A heavy fan unit tilts between two upright stands. On each side it needs a journal for its pivot bearing.

All distances run outward from the unit's centre plane. The unit ends in a steel box beam, 100 mm square with 5 mm walls, from 453 to 553 mm, with a 50 mm bore through both walls. The bearing is a flanged unit with a 40 mm bore, locked by two grub screws. Its inner ring reaches from 558.8 to 608 mm, and the stand's plate, with a 60 mm hole round the axis, begins at 610.

The journal carries 11 kN radially at the bearing's middle, 589 mm out, and turns through 60° now and then, in heat and spray. The welded stands and unit may be up to 3 mm out in width on each side. Yearly quantity: 80.

To be welded into the beam, the journal is turned from S355 bar. It passes through both walls of the box, so the load becomes a couple between them instead of bending one 5 mm wall.

The body is 49.8 mm in diameter and ends 2.8 mm outside the beam. There it steps down to 39.97 mm, on which the bearing slides. The shoulder stays 3 mm short of the inner ring: the bearing finds its own place along the seat, and its grub screws then lock it. This takes up the width error without shims.

The step sees 11 kN × 33 mm = 365 N m, or 58 MPa in the 40 mm section. The end stops 2.5 mm short of the stand's plate, whose hole lets it in if the stand sits closer, and has a 2 mm long lead-in for the bearing.

The part in CadQuery (millimetres):

```python
"""Trunnion. z runs outward from its inner end, which lies 453.5 from the unit's centre plane. The pivot bearing slides on, finds its place within 3 mm, and is locked by its grub screws."""

import cadquery as cq

BORE = 450
DUCT_T = 3
BARREL_R = BORE + DUCT_T
STAND_X = 610
FLANGE_BEARING_UNIT_I = 21  # height of the bearing's middle
FLANGE_BEARING_UNIT_BORE = 40  # shaft diameter
FLANGE_BEARING_UNIT_B = 49.2  # inner ring's length
FLANGE_BEARING_UNIT_SHORT = 19  # inner ring from the middle to its short end
UCF_HIGH = FLANGE_BEARING_UNIT_I - FLANGE_BEARING_UNIT_SHORT + FLANGE_BEARING_UNIT_B

shoulder, end, seat = STAND_X - UCF_HIGH - BARREL_R - 3.5, STAND_X - 3 - BARREL_R, FLANGE_BEARING_UNIT_BORE / 2 - 0.015
trunnion = (
    cq.Workplane("XZ")
    .polyline([(0, 0), (24, 0), (24.9, 1), (24.9, shoulder), (seat, shoulder), (seat, end - 2), (19, end), (0, end)])
    .close()
    .revolve(360, (0, 0, 0), (0, 1, 0))
)

result = trunnion
```
